- Encloses an upright servo on a robot in an explosive atmosphere; clean air at up to 50 mbar fills it.
- Datum: motor axis and mounting seat; x forward, z up.
- Motor: 130 mm square, top at z 312. Its plugs face −x; the 13 mm power cable bends no tighter than 42 mm.
- Bottom plate and lid: plugs of 145 × 159 mm (x × y), corners R15.5, with sponge seals. Their lips stop the housing at z 3 and z 338.
- M5 threads in the plate's edge, z 16.5: (72.5, −52.5), (−72.5, 52.5), (0, −79.5). In the lid's, z 324.5: (72.5, 52.5), (−47.3, 79.5), (−69.7, −72.9).
- Steel cable box joined to the −x side: 124 mm wide, z 129 to 323.
- M40 cable gland on +x: y 0, z 293.
- Room: below z 262 a round standpipe, 122 mm across its flanges, stands with its axis at x 143.6, y 20.2.
- IP65; 120 a year.

Pressure hardly loads this cover. A flat side 160 mm wide at 0.005 MPa sees about 0.5 × 0.005 × 160² / 2² = 16 MPa in 2 mm sheet. So it is laser cut from DC01, rolled at the corners and closed by one welded seam, dressed flush where the seals slide.

The outside is 150 × 164 mm. That leaves 0.5 mm round each plug, which the sponge seals take up, and 8 mm or more beside the motor. R18 corners leave 128 mm of flat on the 164 mm sides, enough to weld on the 124 mm box.

The power cable can't turn between its plug and the wall. A window of 106 × 156 mm, centred at z 234, lets it bend out into the box and stays inside the box's weld line.

Six 5.5 mm holes take the plate's and lid's screws, and a 40.5 mm hole takes the gland. The screws lie on the pressurized side of the sponge seals, so each has a rubber ring under its 9.5 mm head.

All six lie on flat wall. The brief has the lid's third thread behind the R18 bend at the −x, −y corner. A hole there would miss IP65: the wall falls away by 18 − √(18² − 4.75²) = 0.6 mm under the head's edge, and the ring can't seat. So this hole is in the flat −y side, at x −47.3, z 324.5, where the head ends 4.9 mm short of the bend. The lid's designer is asked to move the thread to suit, from (−69.7, −72.9) to (−47.3, −79.5); without that, the screw finds no thread.

The part in CadQuery (millimetres):

```python
"""Waist housing."""

import math
import cadquery as cq

CLEAR = {3: 3.4, 4: 4.5, 5: 5.5, 6: 6.6, 8: 9, 10: 11, 12: 13.5, 16: 17.5}
SHEET = 2
PLATE_LIP = 3
RIM_SCREW_Z = 16.5
WAIST_HALF_X, WAIST_HALF_Y, WAIST_R, WAIST_LENGTH = 75, 82, 18, 338
WAIST_GLAND = ((75, 0, 293), (1, 0, 0))      # a place on a face, and the way out of that face
MOTOR_GLAND_HOLE = 40.5


def rim_spots(angles, z):
    """Where rays from the motor's axis meet a housing's wall."""
    found = []
    for angle in angles:
        x, y = math.cos(math.radians(angle)), math.sin(math.radians(angle))
        if abs(x) / WAIST_HALF_X > abs(y) / WAIST_HALF_Y:
            reach, out = WAIST_HALF_X / abs(x), (math.copysign(1, x), 0, 0)
        else:
            reach, out = WAIST_HALF_Y / abs(y), (0, math.copysign(1, y), 0)
        found.append(((reach * x, reach * y, z), out))
    return found


WAIST_RIM = rim_spots((-35, 145, 270), RIM_SCREW_Z)                # a driver passes the standpipe
WAIST_LID_RIM = rim_spots((35, 120, 240), WAIST_LENGTH + PLATE_LIP - RIM_SCREW_Z)      # clear of the bends, where no sealing ring seats


def pierce(body, spots, d):
    for at, out in spots:
        plane = cq.Plane(origin=at, xDir=(0, 0, 1), normal=out)
        body = body.cut(cq.Workplane(plane).circle(d / 2).extrude(SHEET + 1, both=True))
    return body


WAIST_WINDOW = (
    cq.Workplane("YZ", origin=(-80, 0, 234))
    .rect(2 * 53, 2 * 78)
    .extrude(20)
    .edges("|X").fillet(10)
)

part = (
    cq.Workplane("XY", origin=(0, 0, PLATE_LIP))
    .rect(2 * WAIST_HALF_X, 2 * WAIST_HALF_Y)
    .extrude(WAIST_LENGTH - PLATE_LIP)
    .edges("|Z").fillet(WAIST_R)
    .faces("<Z or >Z").shell(-SHEET)
)
part = pierce(part, WAIST_RIM + WAIST_LID_RIM, CLEAR[5])
part = pierce(part, [WAIST_GLAND], MOTOR_GLAND_HOLE)

result = part.cut(WAIST_WINDOW)
```
